- Limits how far the front flaps of a flail housing can be pushed in toward the rotor.
- Datum: the rotor's axis. The blade tips sweep a radius of 150 mm.
- Eight flaps hang side by side from a rod 240 mm ahead of the axis and 40 mm above it. Each is 160 mm long, and its rear face hangs 5.5 mm ahead of the rod's centre.
- They must stop at 30° inward, all on the same line.
- The housing's side plates are 886 mm apart inside. Nothing stands between them there.
- Dense growth loads the part with up to 910 N, spread over its length.
- Stones and wet mulch strike it constantly; 300 a year.

Eight flaps on one line across the whole housing call for one straight bar from side plate to side plate. I saw it from round S235 tube, 886 mm long, and weld both ends.

The size is 28 × 2 mm. As a beam on simple supports it sees 910 × 0.886 / 8 = 101 Nm. The section has 992 mm³, so that is 102 MPa, under half of yield.

The tube touches the flaps 105 mm down from their rod. There its surface is about 22 mm from the blade tips, and the flaps themselves stay about 43 mm clear. A round section also gives each flap the same line of contact without exact turning of the piece at welding, and sheds wet mulch better than an angle. It is powder coated with the housing.

The part in FreeCAD (millimetres):

```python
"""Flap stop. Growth pushes the flaps back against it, where they stay 43 clear of the flails.

Drawn about the middle of its own axis, which lies 180.1 ahead of the rotor's axis and 46.7 below it.
"""

import FreeCAD as App
import Part
from FreeCAD import Vector

CAGE_D = 28
CAGE_WALL = 2
HEAD_X = 448
HEAD_T = 5
HEAD_IN = HEAD_X - HEAD_T


def round_tube(diameter, wall, start, end):
    """A tube along X."""
    base = Vector(start, 0, 0)
    axis = Vector(1, 0, 0)
    outer = Part.makeCylinder(diameter / 2, end - start, base, axis)
    inner = Part.makeCylinder(diameter / 2 - wall, end - start, base, axis)
    return outer.cut(inner)


result = round_tube(CAGE_D, CAGE_WALL, -HEAD_IN, HEAD_IN)
Part.show(result)
```
